- One of two posts that carry the upper end of a sloping belt conveyor on a travelling frame.
- Datum: the top of the frame's rail, 60 wide, on which the post stands.
- The conveyor's side plate is 5 thick. Its outer face stands upright, 30 inward of the rail's axis. One M8 screw, level and square to that face, holds it at 235 up.
- A gearmotor hangs over one of the posts, so nothing may stand higher than 270.
- Load at the screw: 1 kN down, and 0.5 kN along the rail when the frame starts or stops.
- Dusty hall; sacks pass above.
- 120 a year.

Square tube as wide as the rail puts the post's inner face exactly where the conveyor's side plate hangs, so the plate bolts on flat without a bracket. That settles 60 x 60. The wall is 4, in S235.

Braking bends the post most: 500 N at 235 is 118 N m at the foot. Over about 15,000 mm³ that makes 8 MPa, so strength decides nothing here.

The length is 260, which leaves 25 above the screw and, with a plug in the open top, about 6 under the gearmotor.

A long screw through a hollow tube would pull its walls together. The cross hole is therefore 12.2 through both walls, to take a steel sleeve of 12 that is welded in and bears the clamping. The hole is drilled in a jig before the post is welded to the rail.

The model, in CadQuery:

```python
"""Ramp post."""

import cadquery as cq

FRAME_Z = 1685
RAMP_POST = (60, 4, 260)  # side, wall, length
RAMP_BOLT_Z = 1950
CRUSH_SLEEVE = (12, 1.5)  # welded in where the ramp's screws pass through the tubes


def square_tube(side, wall, length):
    inside = side - 2 * wall
    bore = (
        cq.Workplane("XY")
        .rect(inside, inside)
        .extrude(length)
        .edges("|Z")
        .fillet(wall)
    )
    return (
        cq.Workplane("XY")
        .rect(side, side)
        .extrude(length)
        .edges("|Z")
        .fillet(2 * wall)
        .cut(bore)
    )


result = (
    square_tube(*RAMP_POST)
    .faces(">X")
    .workplane(origin=(30, 0, RAMP_BOLT_Z - FRAME_Z - 30))
    .hole(CRUSH_SLEEVE[0] + 0.2)
)
```
